Design the fixed contact that joins an M6 cable lug to a pair of swinging blades, at 100 A. Datum: shaft axis, y forward, z up, mm; the part lies in the blades' plane.

- Lug: M6 at z = 51, pad 15 wide, tightened to 6 N m.
- Blades: they come from the front and stop upright, 16 wide, reaching z = 25.5. Their contact ridges cross the part at z = 22, 11.5 long, and stand 2.0 apart before entry. They must spread to 2.5.
- Open blades lie level, top edge at z = 8. Keep at least 8 of air.
- The arc should leave from the front, toward the quenching plates.
- The housing holds you between z = 27.5 and 40. An insulating boss, 8.8 diameter, stands at (10, 33.75). The housing must take the lug's torque and pull through your outline.

The yearly need is 300,000.

Copper 2.5 mm thick and 15 mm wide fills the blades' gap and matches the lug. It is blanked from strip, bevelled and tinned.

A notch of 5.2 mm radius clears the boss and leaves 12.3 mm of width: 100 / (12.3 × 2.5) = 3.3 A/mm². A 5 × 5 mm ear stands opposite. Notch and ear bear about 16.5 mm apart, so 6 N m becomes 360 N, or about 60 MPa on the flat of the ear's edge. They also stop the part sliding out.

The lower end is at z = 17, 9 mm above the open blades. Its nose reaches forward to y = 12, so the blades leave there last and the arc starts nearest the plates. Bevels of 0.6 mm on both faces thin the leading edge to 1.3 mm, which enters the 2.0 mm gap and spreads the ridges at 15° a side. Corners are rounded to 1.25 mm.

CAD program (CadQuery, mm):

```python
"""Terminal. The origin is on the shaft axis, at mid-thickness; x here is the brief's y (forward) and y is its z (up)."""

import cadquery as cq

SPAN = 117
HOUSING_H = 80
WINDOW_H = 55
BAR_H = (HOUSING_H - WINDOW_H) / 2
BAR_Z = (HOUSING_H - BAR_H) / 2
STUD_Y = 10
STUD_Z = BAR_Z
TERMINAL_W, TERMINAL_T, TERMINAL_IN, TERMINAL_R = 15, 2.5, 17, 1.25
LUG_HOLE, LUG_EDGE = 6.4, 7.5  # lug M6
NOSE, NOSE_HEEL = [(11, 20.5), (12, 26)], 1  # the blades' tips leave it last, and it leads the arc to the plates
BEVEL, BEVEL_ANGLE = 0.6, 15  # on the nose
KEY_R, EAR_L, EAR_W = 5.2, 5, 5  # a notch round the stud's boss and an ear opposite take the lug's torque and pull


def terminal_blank():
    half = TERMINAL_W / 2
    thickness = TERMINAL_T / 2
    outline = [
        (-half, TERMINAL_IN),
        (NOSE_HEEL, TERMINAL_IN),
        *NOSE,
        (half, NOSE[1][1]),
        (half, SPAN / 2),
        (-half, SPAN / 2),
    ]
    ear = cq.Workplane("XY").center(-half, BAR_Z).rect(2 * EAR_L, EAR_W).extrude(thickness)
    notch = cq.Workplane("XY").center(STUD_Y, STUD_Z).circle(KEY_R).extrude(thickness)
    hole = cq.Workplane("XY").center(0, SPAN / 2 - LUG_EDGE).circle(LUG_HOLE / 2).extrude(thickness)
    return (
        cq.Workplane("XY")
        .polyline(outline)
        .close()
        .extrude(thickness)
        .union(ear)
        .cut(notch)
        .edges("|Z")
        .fillet(TERMINAL_R)
        .cut(hole)
    )


along = cq.Vector(*NOSE[1]) - cq.Vector(*NOSE[0])
bevel = (
    cq.Workplane(cq.Plane((*NOSE[0], TERMINAL_T / 2 - BEVEL), along, (0, 0, 1)))
    .transformed(rotate=(BEVEL_ANGLE, 0, 0))
    .rect(20, 20)
    .extrude(10)
)

result = terminal_blank().cut(bevel).mirror("XY", union=True)
```
